Each folding propeller blade on a drone swings on a fixed steel sleeve, 7.97 mm across. The blade is moulded in glass-filled nylon, which would wear on the steel, so its root needs a bearing.

Datum: the pivot axis, at mid-thickness of the root. The root is 9 mm thick, and thrust washers run on both its faces, so nothing may stand proud. A boss 14 mm across is available around the pivot.

The blade turns only when it opens, folds or hunts slightly in flight. At full speed it pulls sideways on the bearing with 2.3 kN. Spray liquid gets in, and nobody will grease it. With twelve blades a machine we need 3,600 a year.

Slow swinging under high load, with no grease, suits phosphor bronze on steel. The bush is turned, grooved, reamed and parted off from bar, and the blade is moulded over it.

The bore is 8 mm, which gives 0.03 mm of play on the sleeve. The length is the root's full 9 mm, flush with both faces, so the pull spreads as far as it can: 2,300 N / (8 x 9 mm) = 32 MPa.

The outside is 10 mm. A 1 mm wall is enough because the nylon supports it all round, and it leaves 2 mm of nylon in the 14 mm boss.

A groove 2 mm wide and 0.4 mm deep runs round the middle. Nylon fills it in the mould and keeps the bush from creeping out along the pivot. Under the groove 0.6 mm of bronze remains.

The part in build123d (millimetres):

```python
"""Blade bush. Moulded into a blade's root, where its groove keys it."""

from build123d import *

ROOT_T = 9
BLADE_BUSH_D, BLADE_BUSH_GROOVE = 10, (9.2, 2)
PIVOT_SEAT_D = 8


def half_section(points):
    """The (radius, height) outline of a round piece."""
    with BuildSketch(Plane.XZ) as sketch:
        Polygon(*points, align=None)
    return sketch.sketch


BLADE_BUSH = [(PIVOT_SEAT_D / 2, -ROOT_T / 2), (BLADE_BUSH_D / 2, -ROOT_T / 2), (BLADE_BUSH_D / 2, -BLADE_BUSH_GROOVE[1] / 2), (BLADE_BUSH_GROOVE[0] / 2, -BLADE_BUSH_GROOVE[1] / 2),
              (BLADE_BUSH_GROOVE[0] / 2, BLADE_BUSH_GROOVE[1] / 2), (BLADE_BUSH_D / 2, BLADE_BUSH_GROOVE[1] / 2), (BLADE_BUSH_D / 2, ROOT_T / 2), (PIVOT_SEAT_D / 2, ROOT_T / 2)]
points = BLADE_BUSH

with BuildPart() as piece:
    revolve(half_section(points), Axis.Z)

result = piece.part
```
